Joins a picker's swinging beam to its shaft and takes the swing cylinder's push. Datum: swing axis (y across, z up) and the beam-side face.
- Shaft: 39.9 mm spigot, 22 mm long; flange behind with four M8 threads on a 60 mm circle at 45° and a 6 mm dowel at (30, 0).
- Beam: 25 × 80 profile, y 72 to 97, z ±40, with M8 threads at (88, ±24).
- Two 20 mm guide rods at (48, −32) and (48, 58), each with an M6 thread in its end.
- Cylinder: lower pivot at (0, −335); its crank pin lies 266.7 mm from that pivot when shut. The pin has a 15.8 mm shank, an M12 nut and a 35 mm washer.
- The pin must be movable between 25 mm (90° of swing) and 85 mm (50°) to either side without changing the upright position.
- Push 962 N, 36 mm behind the datum face.
- One lifting point for a 41 kg machine. 400 a year.

The adjustable crank pin shapes this part. If its slot is an arc of 266.7 mm radius about the cylinder's lower pivot, the shut cylinder fits at every setting and the beam stays upright. The slot is 16 mm wide and spans ±19°, or 87 mm to each side.

I mill the part from 6061-T6. The body is 22 mm thick, as long as the shaft's spigot. That leaves 10 mm deep rod seats in the front and room for sunk M6 heads behind them. The beam's M8 heads are sunk from the rear, the flange screws from the front, so each can be reached.

Below the body the slotted sector needs only 14 mm. The push acts 29 mm from its middle plane, 28 N m; if just 60 mm of its width carried that, the stress would be 6 × 28,000 / (60 × 14²) = 14 MPa.

Beyond the body's edge at y = −38 a plain slotted band would be too weak. There the pin would hang on a 12 mm high lip above the slot; the lip below is tied in only at the slot's ends, and I don't count on it. With the pin at y = −85 the push would bend the upper lip over some 40 mm, 6 × 38,500 / (14 × 12²) = 115 MPa, and twist it, 28,000 / (0.217 × 14 × 12²) = 64 MPa; together that is √(115² + 3 × 64²) = 160 MPa. 6061-T6 yields at 276 MPa, but bears only about 97 MPa in lasting reversals, so the lip could crack in service. The 14 mm web above the slot therefore runs on from y = −38 to y = −99, with its top at z = −10 and a 12 mm radius where it meets the body. It is 53 mm high at the body's edge, where the push, 47 mm away, gives 6 × 45,200 / (14 × 53²) = 7 MPa in bending and 28,000 / (0.28 × 53 × 14²) = 10 MPa in twist, together below 20 MPa.

An M8 thread in the top edge, above the axis, takes an eye bolt.

CAD program (FreeCAD, mm):

```python
"""Root. Joins shaft and beam. Its sector's slot is an arc about the swing cylinder's lower pivot."""

import math
import FreeCAD as App
import Part
from FreeCAD import Vector

X = Vector(1, 0, 0)
Z = Vector(0, 0, 1)
SWING_Z = 600
LEAD_IN = 0.5
PEDESTAL_H = 207
RING_T = 16
PARTING_Z = PEDESTAL_H + RING_T
COLUMN_Z = PARTING_Z + RING_T
AXIS_H = SWING_Z - COLUMN_Z
SHAFT_SEAT = 40
FLANGE_PCD = 60
FLANGE_PIN = 6
PIVOT_H = 26
CRANK_Y, CRANK_Z = -25, -69.5  # the crank pin, set for 90 degrees
PIVOT_DROP = AXIS_H - PIVOT_H
SWING_SHUT = math.hypot(CRANK_Y, PIVOT_DROP + CRANK_Z)
ROOT_T = 22
SECTOR_T = 14
SECTOR_SLOT, SECTOR_BAND, SECTOR_HALF = 16, 40, 19
ROOT_FRONT, ROOT_TOP, ROOT_BOTTOM = -38, 48, -47
BEAM_Y = 72
BEAM_W = 25
BEAM_H = 80
SLOT_Z = 24
BEAM_PORTS = [(BEAM_Y + 16, z) for z in (-SLOT_Z, SLOT_Z)]
ROD_D = 20
ROD_Y = 48
ROD_ZS = (-32, 58)
ROD_IN_ROOT = 10
COARSE = {3: 0.5, 4: 0.7, 5: 0.8, 6: 1, 8: 1.25, 10: 1.5, 12: 1.75, 16: 2}
CLEARANCE = {3: 3.4, 4: 4.5, 5: 5.5, 6: 6.6, 8: 9, 10: 11}
COUNTERBORE = {3: 6.5, 4: 8, 5: 9.5, 6: 11, 8: 14.5}


def polar(r, degrees):
    return r * math.cos(math.radians(degrees)), r * math.sin(math.radians(degrees))


def plate(corners, thickness):
    """A plate on x = 0 through corners (y, z), rounded where they are (y, z, radius)."""
    points = [Vector(0, c[0], c[1]) for c in corners]
    solid = Part.Face(Part.makePolygon(points + points[:1])).extrude(X * thickness)
    for y, z, radius in (c for c in corners if len(c) > 2):
        middle = Vector(thickness / 2, y, z)
        solid = solid.makeFillet(radius, [e for e in solid.Edges if e.CenterOfMass.distanceToPoint(middle) < 0.01])
    return solid


def slot_arc(width):
    """A round-ended band of the sector's thickness, about the swing cylinder's lower pivot."""
    def at(r, degrees):
        y, z = polar(r, degrees)
        return Vector(0, y, z - PIVOT_DROP)

    start, end = 90 - SECTOR_HALF, 90 + SECTOR_HALF
    inner, outer = SWING_SHUT - width / 2, SWING_SHUT + width / 2
    start_tip = at(SWING_SHUT, start) + Vector(0, *polar(width / 2, start - 90))
    end_tip = at(SWING_SHUT, end) + Vector(0, *polar(width / 2, end + 90))
    arcs = [
        Part.Arc(at(outer, start), at(outer, 90), at(outer, end)),
        Part.Arc(at(outer, end), end_tip, at(inner, end)),
        Part.Arc(at(inner, end), at(inner, 90), at(inner, start)),
        Part.Arc(at(inner, start), start_tip, at(outer, start)),
    ]
    return Part.Face(Part.Wire([a.toShape() for a in arcs])).extrude(X * SECTOR_T)


def tapped(d, places, along, depth):
    """A thread at its full diameter, and the deeper drill that opens it."""
    pitch = COARSE[d]
    threads = [Part.makeCylinder(d / 2, depth, p, along) for p in places]
    return threads + drilled(round(d - pitch + 1e-6, 1), places, along, depth + 2 * pitch)


def clear(size, places, along, depth, sunk):
    steps = [(CLEARANCE[size], depth), (COUNTERBORE[size], sunk)]
    return [Part.makeCylinder(d / 2, h, p, along) for p in places for d, h in steps]


def drilled(d, places, along, depth):
    """A blind hole that ends in the drill's point."""
    holes = [Part.makeCylinder(d / 2, depth, p, along) for p in places]
    points = [Part.makeCone(d / 2, 0, 0.3 * d, p + along * depth, along) for p in places]
    return holes + points


def bored(d, places, along, depth):
    """A seat with a flat floor."""
    seats = [Part.makeCylinder(d / 2, depth, p, along) for p in places]
    lead_ins = [Part.makeCone(d / 2 + LEAD_IN, d / 2, LEAD_IN, p, along) for p in places]
    return seats + lead_ins


def across(x, points):
    return [Vector(x, y, z) for y, z in points]


FLANGE_BOLTS, FLANGE_PIN_AT = [polar(FLANGE_PCD / 2, 45 + 90 * k) for k in range(4)], (FLANGE_PCD / 2, 0)
RODS = [(ROD_Y, z) for z in ROD_ZS]
BEAM_BACK = BEAM_Y + BEAM_W
ROOT_BEAM_HOLES = clear(8, across(ROOT_T, BEAM_PORTS), -X, ROOT_T, 8.5)
ROOT_ROD_HOLES = clear(6, across(ROOT_T, RODS), -X, ROOT_T - ROD_IN_ROOT, 6.5)
EYE_BOLT_HOLE = tapped(8, [Vector(ROOT_T / 2, 0, ROOT_TOP)], -Z, 16)
ROOT_FLANGE_HOLES = clear(8, across(0, FLANGE_BOLTS), X, ROOT_T, 8.5)
ROOT_HOLES = (ROOT_BEAM_HOLES + ROOT_ROD_HOLES + ROOT_FLANGE_HOLES + EYE_BOLT_HOLE + bored(ROD_D + 0.02, across(0, RODS), X, ROD_IN_ROOT)
              + bored(SHAFT_SEAT, [Vector(ROOT_T, 0, 0)], -X, ROOT_T) + drilled(FLANGE_PIN + 0.2, across(ROOT_T, [FLANGE_PIN_AT]), -X, 10))

top = ROD_ZS[1] + 16
web, web_top = BEAM_BACK + 2, -10  # reach to each side, and top: the web backs the slot wherever the pin is set
body = [(ROOT_FRONT, ROOT_BOTTOM, 14), (BEAM_BACK + 2, ROOT_BOTTOM, 6), (BEAM_BACK + 2, BEAM_H / 2 + 4, 8), (ROD_Y + 16, top, 10), (ROD_Y - 14, top, 10),
        (ROD_Y - 26, ROOT_TOP, 10), (ROOT_FRONT, ROOT_TOP, 14)]

backing = plate([(ROOT_FRONT, web_top), (-web, web_top), (-web, -75), (web, -75), (web, 20), (ROOT_FRONT, 20)], SECTOR_T)  # its top at 20 lies within the body
sector = slot_arc(SECTOR_BAND).fuse(backing).removeSplitter()
corners = [e for e in sector.Edges if e.BoundBox.XLength > SECTOR_T / 2 and -72 < e.CenterOfMass.z < 0]
sector = sector.makeFillet(12, corners)
sector = sector.cut(slot_arc(SECTOR_SLOT))

part = sector.fuse(plate(body, ROOT_T)).removeSplitter()
part = part.cut(ROOT_HOLES).removeSplitter()

result = part
Part.show(result)
```
